- One pole of a mobile robot's charging point. A sprung pin in the wall dock presses on it and passes 3 A.
- It mounts on a plastic wall 2.5 thick, through a 5.2 hole.
- In front of the wall is an outer cover with a 20 mm hole on the same axis. The cover is curved, and its outer surface lies up to 9 in front of the wall.
- The robot parks itself, so the pin may land several millimetres off centre.
- Behind the wall, a ring lug for M5, 0.8 thick, brings the cable. M5 nuts are 4.7 high.
- Disinfectant mist settles on it, and it is wiped often.
- Yearly need: 400.

The pin needs a broad target that stands clear of the cover. An 18 mm head fits the 20 mm hole with 1 mm all round. It stands 11 mm off the wall, so its face is about 2 mm proud of the cover. With a 1 mm bevel on the edge, the flat face still catches a pin 8 mm off centre.

Head and stud are one piece, so the current crosses no joint before the nuts that clamp the lug. The M5 stud is 14 long: 2.5 of wall, a nut, the lug and a second nut take 12.7. The first nut holds the contact, so the cable can come off without loosening it. A relief 2 mm long under the head lets the thread be cut cleanly and stays inside the wall.

C360 brass turns quickly from bar and conducts well. Nickel plating keeps the face from tarnishing under the mist.

The part in FreeCAD (millimetres):

```python
"""Charging contact."""

import FreeCAD as App
import Part
from FreeCAD import Vector


def turned(*points):
    """A profile of (radius, height) revolved."""
    corners = [Vector(radius, 0, height) for radius, height in points]
    profile = Part.Face(Part.makePolygon(corners + corners[:1]))
    return profile.revolve(Vector(0, 0, 0), Vector(0, 0, 1), 360)


CONTACT_D = 18
CONTACT_H = 11
CONTACT_L = 14

r = CONTACT_D / 2
contact = turned(
    (0, -CONTACT_H),
    (r - 1, -CONTACT_H),
    (r, 1 - CONTACT_H),
    (r, 0),
    (1.9, 0),
    (1.9, 2),
    (2.5, 2),
    (2.5, CONTACT_L - 0.6),
    (1.9, CONTACT_L),
    (0, CONTACT_L),
)

result = contact
Part.show(result)
```
